Owners slide a quadcopter's battery out at the tail, by hand and without tools. This is the lower half of its case, and it has to lock the pack in place. Datum: y = 0 at the stop in front, z = 0 on the bay's runners, x from the middle.

The bay is 33.3 mm wide, with a ceiling at z 14.5. A catch opening in its floor runs from y 57.8 to 61.3; it is 8.6 mm wide and 1.2 mm deep. The floor ends near y 64, and the pack may stand out to y 75.

Inside go a soft cell, 30 x 52 x 9 mm, from y 13.5 with its underside at z 3.3, and a board of 30 x 11 x 0.8 mm centred at y 6.7, with its top at z 7. The board has 1.6 mm holes at (12.8, 3.6) and (-12.8, 10.1). A micro USB socket on it, centred at x -9.5, has a lip of 8 x 3 mm that overhangs the front edge and reaches a little below the board's top. The lid meets this half at z 7. Behind the cell, from y 65.8, two ribs of the lid at x 5 and -5 reach down to z 3.26, as a stop for a latch that is lifted.

In a hard landing the 37 g pack pushes back with about 2.5 N. Release should take a thumb 3 to 6 N. 100,000 a year.

The latch is part of the floor, so it adds no piece. A slot frees a tongue 20 mm wide and 20.5 mm long, thickened to 1.3 mm. Its barb is 0.85 mm high, with an upright rear face that meets the edge of the catch. A pull of 2.5 N can't cam it out.

A thumb lifts the tongue by a pad near its tip. For a beam of ABS (2,200 MPa) pushed 19 mm from its root, freeing the barb 14 mm out takes about 5 N. The floor at the root gives a little too, so I expect 4 to 5 N. The tip rises about 1.5 mm for this. Pushed harder, it meets the lid's two ribs after 1.96 mm, and the tongue still clears the end of the soft cell by about 0.3 mm.

The rest is a tub with 1.0 mm walls, 32.8 mm wide, which leaves 0.25 mm a side in the bay. The lower front edge is chamfered to find its way in. Three ribs hold the cell at z 3.3, clear of the tongue at rest. Two pegs locate the board.

I mould it in ABS, which bends often enough for a latch at this low strain.

CAD program (FreeCAD, mm):

```python
"""Battery base, in the aircraft's coordinates: the brief's y = 0 is y = -14 here, and its z = 0 is z = 20.5."""

import math
import FreeCAD as App
import Part
from FreeCAD import Vector

THIN = 1.0
DRAFT = 1.0
PACK_HALF = 16.4
PACK_FRONT = -14
PACK_REAR = 57.5
PACK_LOW = 20.5
PACK_SEAM = 27.5
PACK_LEAD_IN = 1.5
CELL_Y = 25.5
CELL_Z = 23.8
PACK_BOARD, PACK_BOARD_Y, PACK_PEGS, USB_X = (30, 11, 0.8), -7.3, [(12.8, -3.1), (-12.8, 3.4)], -9.5
LATCH_ROOT = 33
LATCH_TIP = 53.5
LATCH_W = 20
LATCH_T = 1.3
BARB_Y = 47
BARB_H = 0.85


def tan(angle):
    return math.tan(math.radians(angle))


def peg(d, z0, z1, at=(0, 0), draft=DRAFT):
    """A round boss or core pin that is d across at z0 and narrows toward z1."""
    return Part.makeCone(d / 2, d / 2 - (z1 - z0) * tan(draft), z1 - z0, Vector(*at, z0))


def outline(points):
    """A closed polygon."""
    return Part.makePolygon(points + points[:1])


def oblong(x0, x1, y0, y1, z=0, r=0):
    """A rectangle with corners of radius r."""
    if not r:
        return outline([Vector(x0, y0, z), Vector(x1, y0, z), Vector(x1, y1, z), Vector(x0, y1, z)])
    centres = [(x1 - r, y1 - r), (x0 + r, y1 - r), (x0 + r, y0 + r), (x1 - r, y0 + r)]
    arcs = [Part.makeCircle(r, Vector(x, y, z), Vector(0, 0, 1), 90 * i, 90 * (i + 1)) for i, (x, y) in enumerate(centres)]
    edges = []
    for arc, following in zip(arcs, arcs[1:] + arcs[:1]):
        edges += [arc, Part.makeLine(arc.Vertexes[-1].Point, following.Vertexes[0].Point)]
    return Part.Wire(edges)


def rib(x0, x1, y0, y1, z0, z1, draft=DRAFT, r=0):
    """A rib, pad or pocket that has its full size at z0 and narrows toward z1."""
    less = abs(z1 - z0) * tan(draft)
    return Part.makeLoft([oblong(x0, x1, y0, y1, z0, r), oblong(x0 + less, x1 - less, y0 + less, y1 - less, z1, r and max(r - less, 0.2))], True, True)


def across(points, x0, x1):
    """A side profile (y, z) run from x0 to x1."""
    return Part.Face(outline([Vector(x0, y, z) for y, z in points])).extrude(Vector(x1 - x0, 0, 0))


def pack_form(end, inset):
    """One half of the case, solid, from the seam to the floor or the lid; its nose is chamfered to find the bay."""
    way, lead_in = math.copysign(1, end - PACK_SEAM), PACK_LEAD_IN + inset * math.sqrt(2)
    form = rib(inset - PACK_HALF, PACK_HALF - inset, PACK_FRONT + inset, PACK_REAR - inset, PACK_SEAM, end - way * inset, r=2.5 - inset)
    if not inset:
        outer_face = max(form.Faces, key=lambda f: way * f.CenterOfMass.z)
        form = form.makeChamfer(0.5, outer_face.Edges)
    return form.cut(across([(PACK_FRONT - 1, end - way * (lead_in + 1)), (PACK_FRONT + lead_in + 1, end + way), (PACK_FRONT - 1, end + way)], -20, 20))


def pack_half(end):
    return pack_form(end, 0).cut(pack_form(end, THIN))


def usb_notch(z0, z1):
    """Clears the lip of the micro USB socket, 8 x 3, which overhangs the board's edge."""
    return Part.makeBox(4.3 + 4.6, 1 + 2.5, z1 - z0, Vector(USB_X - 4.3, PACK_FRONT - 1, z0))


floor, ledge, tongue = PACK_LOW + THIN, PACK_SEAM - PACK_BOARD[2], PACK_LOW + LATCH_T
base = pack_half(PACK_LOW)
base = base.cut(usb_notch(PACK_SEAM - 0.6, PACK_SEAM))
base = base.multiFuse([rib(x - 0.55, x + 0.55, CELL_Y - 24, end, floor, CELL_Z) for x, end in ((12.8, CELL_Y + 24), (0, LATCH_ROOT - 3), (-12.8, CELL_Y + 24))])  # the cell is taped to these
for x, y in PACK_PEGS:
    base = base.multiFuse([peg(2.6, floor, ledge, (x, PACK_BOARD_Y + y)), peg(1.45, ledge, PACK_SEAM, (x, PACK_BOARD_Y + y), 2)])
base = base.fuse(rib(-4, 4, PACK_BOARD_Y + PACK_BOARD[1] / 2 + 0.1, PACK_BOARD_Y + PACK_BOARD[1] / 2 + 1.2, floor, PACK_SEAM, 0.6))
# The latch is a thickened tongue of the floor, with a barb and a thumb pad
base = base.fuse(across([(LATCH_ROOT - 3, floor), (LATCH_ROOT - 2, tongue), (LATCH_TIP, tongue), (LATCH_TIP, floor)], -LATCH_W / 2, LATCH_W / 2)).removeSplitter()
slot = Part.makeBox(LATCH_W + 2.2, LATCH_TIP - LATCH_ROOT + 1.1, THIN, Vector(-LATCH_W / 2 - 1.1, LATCH_ROOT, PACK_LOW))
slot = slot.cut(Part.makeBox(LATCH_W, LATCH_TIP - LATCH_ROOT, THIN, Vector(-LATCH_W / 2, LATCH_ROOT, PACK_LOW)))
base = base.cut(slot)
base = base.fuse(across([(BARB_Y - 2.8, PACK_LOW), (BARB_Y - 0.6, PACK_LOW - BARB_H), (BARB_Y, PACK_LOW - BARB_H), (BARB_Y, PACK_LOW)], -4, 4))
base = base.fuse(rib(-6, 6, LATCH_TIP - 2.7, LATCH_TIP - 0.3, PACK_LOW, PACK_LOW - 1.4, 10))

result = base.removeSplitter()
Part.show(result)
```
